One rail in the side of an underwater vehicle's frame has to come off whenever the electronics behind it are drawn out. We need the bar itself; its two end fittings exist.

Measure from the bar's middle. The fittings' shoulders face each other 568 mm apart and may be met by anything up to 25 mm across. From each shoulder a spigot, 18.8 mm in diameter and 8 mm long, points inward. The fittings are stainless steel 316 and get welded on. They bolt to the frame at points 622 mm apart; the bar lies level, and so do the bolts, across it.

Deckhands will grab the bar and pull with up to 500 N. A 9 mm cable is tied along it. It works in sea water down to 2,500 m and is rinsed and stored on deck between dives. Ten a year.

Since the fittings have spigots and are welded, a 316 tube is the natural bar: same metal, no corrosion couple, and only a saw cut and a short ream at each end.

I take 25 mm outside with a 3 mm wall. The 19 mm bore slips over the spigots with 0.1 mm a side, and the outside runs flush with the largest shoulder allowed. The wall of stock tube may stray by 10%, which can close the bore to 18.4 mm, so both ends are reamed to 19 mm, 10 mm deep. A 500 N pull in the middle of the 622 mm span bends it with 78 N m. Over a section modulus of 1,022 mm³ that is 76 MPa, against 205 at yield.

The length is 568 mm, square at both ends.

Sealed by its welds, the tube would trap any water that seeped in at depth. Two 4 mm holes, 50 mm from the ends and through both walls, let it flood on the way down and drain on deck. They sit well clear of the spigots and welds. To drain they must stand upright, so the tube is welded with them square to the fittings' bolts.

The part in CadQuery (millimetres):

```python
"""Gate rail."""

import cadquery as cq

TIE_BOLT_X = 255
POST_D = 32
RAIL_D = 25
RAIL_WALL = 3
FRAME_X, FRAME_Y = 298, (-15, 700)
TONGUE_ROOT = 17
RAIL_COLLAR = 10


def flooding_holes(span):
    return [(s * (span / 2 - 50), 0) for s in (-1, 1)]


LUG_REACH = FRAME_X - RAIL_D / 2 - TIE_BOLT_X
GATE_BOLT_Y = (FRAME_Y[0] + POST_D / 2 + LUG_REACH, FRAME_Y[1] - POST_D / 2 - LUG_REACH)
GATE_BOLT_Z = -RAIL_COLLAR - TONGUE_ROOT  # in a rail end, from its shoulder
GATE_LENGTH = GATE_BOLT_Y[1] - GATE_BOLT_Y[0] + 2 * GATE_BOLT_Z
GATE_HOLES = flooding_holes(GATE_LENGTH)


def make_gate_rail():
    return (
        cq.Workplane("YZ")
        .circle(RAIL_D / 2)
        .circle(RAIL_D / 2 - RAIL_WALL)
        .extrude(GATE_LENGTH / 2, both=True)
        .copyWorkplane(cq.Workplane("XY", origin=(0, 0, RAIL_D / 2)))
        .pushPoints(GATE_HOLES)
        .hole(4)
    )


result = make_gate_rail()
```
